- Passes clamping force from the inner ring of one thin bearing to that of a larger one below it.
- Datum: common axis; z = 0 at the top face of the lower bearing's inner ring; mm.
- Lower inner ring: 110 bore, about 117 across its face.
- Upper inner ring: 100 bore, about 107.4 across its face, underside at z = 5.
- The lower one sits on a turntable, which goes on above it as a spigot of 99.94 that ends at z = 5.
- A core, pulled down by four M6 screws, carries the upper inner ring and presses on it from above. It must not land on the turntable before both rings are tight.
- A gear ring turns round the upper bearing: bore 116, underside at z = 4.
- Runs in grease. 400 a year.

The core can land on the turntable first if the bearings happen to be narrow, and then the rings stay loose. So this ring is made longer than its 5 mm space: 0.04 mm at each face, 5.08 in all. Both faces are ground to suit the two measured bearings.

The bearings differ in size, so the section is stepped. Below it is 116 across, which reaches 3 mm onto the lower inner ring and stays off the rollers. At z = 2.5 it narrows to 107, which keeps to the upper inner ring. The wide step thus stays 1.5 mm below the turning gear ring.

The bore of 100 slides over the spigot. C45 tube, turned and parted off, is stiff enough, and in grease it needs no coating.

CAD program (FreeCAD, mm):

```python
"""Spacer ring. The program's z = 0 lies 25.5 above the brief's, which is the top face of the lower inner ring."""

import FreeCAD as App
import Part
from FreeCAD import Vector

MAIN_BEARING, RING_BEARING = (110, 126, 8), (100, 116, 8)
MAIN_LOW = -33.5
MAIN_TOP = MAIN_LOW + MAIN_BEARING[2]
TABLE_TOP = -20.5
ABUTMENT_D = 107
STACK_NIP = 0.04

chamfer = 0.3
start = MAIN_TOP - STACK_NIP
step = MAIN_TOP + 2.5
end = TABLE_TOP + STACK_NIP
inner = RING_BEARING[0] / 2
outer = 116 / 2
abutment = ABUTMENT_D / 2

# The half section as (radius, z), counter-clockwise, with its chamfers cut.
half_section = [
    (inner + chamfer, start),
    (outer - chamfer, start),
    (outer, start + chamfer),
    (outer, step - chamfer),
    (outer - chamfer, step),
    (abutment, step),
    (abutment, end - chamfer),
    (abutment - chamfer, end),
    (inner + chamfer, end),
    (inner, end - chamfer),
    (inner, start + chamfer),
]

points = [Vector(r, 0, z) for r, z in half_section]
section = Part.Face(Part.makePolygon(points + points[:1]))
ring = section.revolve(Vector(0, 0, 0), Vector(0, 0, 1), 360)

result = ring
Part.show(result)
```
